- Shaft of a servo motor: 8 N m lasting, 32 N m peak, 4,000 rpm. One per motor, 50,000 a year.
- Stations in mm from the mounting face, rearward positive.
- Output end 19 h6, from -55 to -15, with a 6 × 6 × 28 key centred at -36.
- Lip seal for 24 mm, from -4.5 to 0.5.
- Front bearing, bore 25, from 4.5 to 19.5; it fixes the shaft both ways, with a 1.2 mm circlip in front.
- Rotor, bore 28.05, from 25 to 89, on a 6 × 56 key; then a shrunk collar, 27.95 bore, 7 long.
- Rear bearing, bore 20, from 97 to 111.
- At 116 a coupling tongue, 16 × 5.1 and gripping when 0.1 too wide, enters 3.4 deep.
- Side load 690 N at -36; 200 N pushing inward.

Everything slides on from one end or the other, so the diameters rise from both ends to one 32 mm shoulder between front bearing and rotor. In order they are 19, 24, 25, 32, 28, 20 and 18 mm.

C45 is strong enough. The weakest place is the inner end of the output keyway, 3.5 mm deep. Counting only the 15.5 mm circle left there, 690 N × 14 mm gives 26 MPa in bending and 32 N m gives 44 MPa in shear, about 80 MPa combined.

I turn it, mill the keyways, harden the seal track against wear by the lip, and grind the seats between centres, 5.3 mm wide at both ends. The drive slot is milled last, because it takes away the rear centre's cone. Grooves 0.2 mm deep at the shoulders give the wheel room to run out. The circlip's groove is 23.9 mm across.

The rear end has a slot 5 mm wide and 4.4 mm deep, which leaves 1 mm beyond the tongue's tip. Its chamfered mouth leads the tongue in.

CAD program (FreeCAD, mm):

```python
"""Shaft."""

import math
import FreeCAD as App
import Part
from FreeCAD import Vector

CORE_Z = 29
CORE_END_Z = 85
LEAD_IN = 0.5
FRONT_BEARING = (25, 52, 15, 33.6)  # 6205: bore, outside, width, inner ring
FRONT_BEARING_Z = 4.5
KEEPER_Z = FRONT_BEARING_Z + FRONT_BEARING[2]
REAR_BEARING = (20, 47, 14, 28.6)  # 6204
REAR_BEARING_Z = 97
REAR_SPRING_Z = REAR_BEARING_Z + REAR_BEARING[2]
SHEET = 0.5
PACKS, PACK_SHEETS = 4, 30
PACK_L = PACK_SHEETS * SHEET
PLATE_T = 2
ROTOR_Z = (CORE_Z + CORE_END_Z - PACKS * PACK_L) / 2
PACK_Z = ROTOR_Z - PLATE_T
TIP_Z, STEP_Z, OUTPUT_D, TRACK_D = -55, -15, 19, 24
CENTRE_D, CENTRE_PILOT, CENTRE_DEPTH = 5.3, 2.5, 5
JOURNAL_Z, SHOULDER_D, SEAT_D, STUB_D, STUB_END_Z = 1.5, 32, 28, 18, 116
CLIP_GROOVE_D = 23.9
CLIP_GROOVE_W = 1.3
RELIEF_W, RELIEF_DEPTH = 1.2, 0.2  # for the grinding wheel
KEY_W = 6
KEY_L = 28
KEY_DEPTH = 3.5
KEY_Z = -36
ROTOR_KEY_L, ROTOR_KEY_Z = 56, (CORE_Z + CORE_END_Z) / 2  # DIN 6885 A
KEYWAY_W = KEY_W - 0.03  # the middle of P9
DRIVE_SLOT_W, DRIVE_SLOT_DEPTH, DRIVE_SLOT_CHAMFER = 5, 4.4, 0.3


def tan(degrees):
    return math.tan(math.radians(degrees))


def section(points):
    """A half section to revolve about z, from corners (radius, z)."""
    corners = [Vector(r, 0, z) for r, z in points]
    return Part.Face(Part.makePolygon(corners + corners[:1]))


SHAFT_FRONT = [(OUTPUT_D / 2 - LEAD_IN, TIP_Z), (OUTPUT_D / 2, TIP_Z + LEAD_IN), (OUTPUT_D / 2, STEP_Z), (TRACK_D / 2 - 0.4, STEP_Z), (TRACK_D / 2, STEP_Z + 1.2),
               (TRACK_D / 2, JOURNAL_Z - 1), (FRONT_BEARING[0] / 2, JOURNAL_Z), (FRONT_BEARING[0] / 2, KEEPER_Z), (SHOULDER_D / 2 - 0.3, KEEPER_Z), (SHOULDER_D / 2, KEEPER_Z + 0.3)]
SHAFT_REAR = [(STUB_D / 2 - LEAD_IN, STUB_END_Z), (STUB_D / 2, STUB_END_Z - LEAD_IN), (STUB_D / 2, REAR_SPRING_Z + 2), (REAR_BEARING[0] / 2, REAR_SPRING_Z + 0.5),
              (REAR_BEARING[0] / 2, REAR_BEARING_Z), (SEAT_D / 2 - LEAD_IN, REAR_BEARING_Z), (SEAT_D / 2, REAR_BEARING_Z - 1), (SEAT_D / 2, PACK_Z),
              (SHOULDER_D / 2 - 0.3, PACK_Z), (SHOULDER_D / 2, PACK_Z - 0.3)]
FRONT_GROOVES = [(OUTPUT_D - 2 * RELIEF_DEPTH, STEP_Z - RELIEF_W, RELIEF_W), (CLIP_GROOVE_D, FRONT_BEARING_Z - CLIP_GROOVE_W, CLIP_GROOVE_W),
                 (FRONT_BEARING[0] - 2 * RELIEF_DEPTH, KEEPER_Z - RELIEF_W, RELIEF_W)]  # diameter, from, width
REAR_GROOVES = [(REAR_BEARING[0] - 2 * RELIEF_DEPTH, REAR_BEARING_Z, RELIEF_W), (SEAT_D - 2 * RELIEF_DEPTH, PACK_Z, RELIEF_W)]


def drive_slot():
    """The slot for a tongue of the Oldham disc, along x and below z = 0, with its mouth chamfered."""
    side, chamfer_side = DRIVE_SLOT_W / 2, DRIVE_SLOT_W / 2 + DRIVE_SLOT_CHAMFER
    flank = [(side, -DRIVE_SLOT_DEPTH), (side, -DRIVE_SLOT_CHAMFER), (chamfer_side, 0)]
    outline = flank + [(-y, z) for y, z in flank[::-1]]
    corners = [Vector(-STUB_D, y, z) for y, z in outline]
    return Part.Face(Part.makePolygon(corners + corners[:1])).extrude(Vector(2 * STUB_D, 0, 0))


def keyway(d, z, length):
    """A round-ended keyway along z, on the +y side of a shaft of diameter d."""
    y, r = d / 2 - KEY_DEPTH, KEYWAY_W / 2
    low, high = z - length / 2, z + length / 2
    a, b = Vector(-r, y, low + r), Vector(r, y, low + r)
    c, e = Vector(r, y, high - r), Vector(-r, y, high - r)
    outline = Part.Wire([
        Part.Arc(a, Vector(0, y, low), b).toShape(),
        Part.LineSegment(b, c).toShape(),
        Part.Arc(c, Vector(0, y, high), e).toShape(),
        Part.LineSegment(e, a).toShape(),
    ])
    return Part.Face(outline).extrude(Vector(0, KEY_W, 0))


KEYWAYS = [(OUTPUT_D, KEY_Z, KEY_L), (SEAT_D, ROTOR_KEY_Z, ROTOR_KEY_L)]  # the shaft's diameter there, middle, length

cone_end = TIP_Z + (CENTRE_D - CENTRE_PILOT) / 2 / tan(30)
centre = [(0, TIP_Z + CENTRE_DEPTH + CENTRE_PILOT / 2 * tan(20)), (CENTRE_PILOT / 2, TIP_Z + CENTRE_DEPTH), (CENTRE_PILOT / 2, cone_end), (CENTRE_D / 2, TIP_Z)]
shaft = section([*centre, *SHAFT_FRONT, *SHAFT_REAR[::-1], (0, STUB_END_Z)]).revolve(Vector(0, 0, 0), Vector(0, 0, 1), 360)
for d, z, width in FRONT_GROOVES + REAR_GROOVES:
    ring = section([(d / 2, z), (SHOULDER_D, z), (SHOULDER_D, z + width), (d / 2, z + width)])
    shaft = shaft.cut(ring.revolve(Vector(0, 0, 0), Vector(0, 0, 1), 360))
for d, z, length in KEYWAYS:
    shaft = shaft.cut(keyway(d, z, length))
shaft = shaft.cut(drive_slot().translated(Vector(0, 0, STUB_END_Z)))

result = shaft.removeSplitter()
Part.show(result)
```
